At the outer end of a robot's sensor pod, a domed plastic cap and the pod's cover both need a firm ring to be screwed to, carried by four 20 mm pillars with M8 threads at 142 mm radius, 25 and 70 degrees to either side of the rear. With the pillars' ends as zero, the cover's 6 mm flange lies just below, held by six M4 screws from underneath at 141 mm radius (12, 57 and 112 degrees to either side of the rear); the cap, 3 mm thick with an inner radius of 263 mm about a point 202 mm below, has its 316 mm rim at 12 mm, eight M3 screws square to its surface at 140 mm radius, and a 5.7 mm rubber bead under the rim. Sensors and hands need an opening of at least 250 mm, rain and pond water get in, and the call is for 200 a year.

With pillars only at the rear, the front half of this ring hangs free, so it is milled from 6061 plate and not made in plastic. It is 318 mm outside, 264 mm inside and about 25 mm tall at the bore.

The top is cut with a ball mill to the cap's inner radius, so the thin dome lies on metal all round and its screws can't dimple it. Below the cap's rim, a step at 7 mm leaves a 5 mm groove in which the rubber bead is gripped.

The M8 screws go in from outside, in 14 mm counterbores that leave 6.5 mm under their heads. With the cap off, the ring and the cover come away together. The M4 threads are blind, from below. The cap's M3 threads are blind too, 7.5 mm deep for 10 mm screws, and their drill stops 0.75 mm short of the bore: run through, they would come out there at a slant, and leave sharp lips of about 32 degrees where hands reach in. Exposed edges are broken 0.4 mm in the same set-up, and the ring is painted. The rims of the four counterbores are among these edges: they cut the sloping top, which would leave their outer sides sharp at about 55 degrees, bare whenever the cap is off.

The part in CadQuery (millimetres):

```python
"""Cap ring.

z runs outward along the pod's axis from the robot's centre, so the pillars' ends lie at z = 451 (POD_TOP); x points to the rear.
"""

from math import cos, radians, sin, sqrt, tan
import cadquery as cq

EDGE_BREAK = 0.4  # on cut edges that a hand meets
POD_TOP = 451
POD_RING_R = 132
PILLAR_R = 142
PILLAR_ANGLES = (-70, -25, 25, 70)
PILLAR_GRIP = 6.5
POD_SCREW_R, POD_SCREW_ANGLES = 141, (-112, -57, -12, 12, 57, 112)
CAP_TOP, CAP_WALL, CAP_R, CAP_Z, CAP_SCREWS, CAP_SCREW_R = 515, 3, 158, 463, 8, 140
CAP_RING_R = 159
CAP_RING_STEP = 458
PITCH = {3: 0.5, 4: 0.7}  # ISO 261, coarse
CLEAR = {8: 9}  # ISO 273
DRILL_POINT = 140
DOWN = (0, 0, -1)


def facing(point, way):
    """The place at a point whose z points that way."""
    return cq.Location(cq.Plane(origin=point, normal=way))


def polar(r, angle):
    return r * cos(radians(angle)), r * sin(radians(angle))


def leg(hypotenuse, side):
    return sqrt(hypotenuse**2 - side**2)


def tapped(thread, depth, above=0):
    """The cutter of a blind tapped hole, its mouth at the origin and its point down; above is how far it rises over the mouth."""
    r, core = thread / 2, round(thread - PITCH[thread], 1) / 2
    drilled = depth + 2.5 * PITCH[thread]  # how deep the drill's full diameter goes
    point = core / tan(radians(DRILL_POINT / 2))
    return (
        cq.Workplane("XZ")
        .polyline([(0, above), (r, above), (r, -depth), (core, -depth), (core, -drilled), (0, -drilled - point)])
        .close()
        .revolve(360, (0, 0, 0), (0, 1, 0))
    )


def drill(body, cutter, places):
    for at in places:
        body = body.cut(cutter.val().moved(at))
    return body


PILLARS, POD_SCREWS = [polar(PILLAR_R, a) for a in PILLAR_ANGLES], [polar(POD_SCREW_R, a) for a in POD_SCREW_ANGLES]
DOME_R = (CAP_R**2 + (CAP_TOP - CAP_Z) ** 2) / (2 * (CAP_TOP - CAP_Z))
DOME_CENTRE, DOME_INNER_R = CAP_TOP - DOME_R, DOME_R - CAP_WALL
CAP_SCREW_PLACES = [
    facing((*polar(CAP_SCREW_R, a), DOME_CENTRE + leg(DOME_R, CAP_SCREW_R)), (*polar(CAP_SCREW_R, a), leg(DOME_R, CAP_SCREW_R)))
    for a in range(0, 360, 360 // CAP_SCREWS)
]
CAP_GROOVE_R, CAP_SEAT_TOP = leg(DOME_INNER_R, CAP_Z - DOME_CENTRE), DOME_CENTRE + leg(DOME_INNER_R, POD_RING_R)
PILLAR_SEAT = POD_TOP + PILLAR_GRIP
CAP_RING_CREST = (POD_RING_R + EDGE_BREAK, DOME_CENTRE + leg(DOME_INNER_R, POD_RING_R + EDGE_BREAK))  # where the bore's chamfer meets the dome's seat


def make_cap_ring():
    seat_middle = (CAP_RING_CREST[0] + CAP_GROOVE_R) / 2
    ring = (
        cq.Workplane("XZ")
        .polyline([
            (POD_RING_R, CAP_RING_CREST[1] - EDGE_BREAK),
            (POD_RING_R, POD_TOP + EDGE_BREAK),
            (POD_RING_R + EDGE_BREAK, POD_TOP),
            (CAP_RING_R - EDGE_BREAK, POD_TOP),
            (CAP_RING_R, POD_TOP + EDGE_BREAK),
            (CAP_RING_R, CAP_RING_STEP - EDGE_BREAK),
            (CAP_RING_R - EDGE_BREAK, CAP_RING_STEP),
            (CAP_GROOVE_R, CAP_RING_STEP),
            (CAP_GROOVE_R, CAP_Z),
        ])
        .threePointArc((seat_middle, DOME_CENTRE + leg(DOME_INNER_R, seat_middle)), CAP_RING_CREST)
        .close()
        .revolve(360, (0, 0, 0), (0, 1, 0))
    )
    ring = (
        ring.copyWorkplane(cq.Workplane("XY", origin=(0, 0, CAP_SEAT_TOP)))
        .pushPoints(PILLARS)
        .cboreHole(CLEAR[8], 14, CAP_SEAT_TOP - PILLAR_SEAT)
    )
    ring = ring.faces("%SPHERE").edges("%BSPLINE").chamfer(EDGE_BREAK)  # the counterbores' rims
    ring = drill(ring, tapped(4, 10), [facing((x, y, POD_TOP), DOWN) for x, y in POD_SCREWS])
    # the cap's end short of the bore, where they would leave sharp lips
    return drill(ring, tapped(3, 7.5, above=0.3), [at * cq.Location((0, 0, -CAP_WALL)) for at in CAP_SCREW_PLACES])


result = make_cap_ring()
```
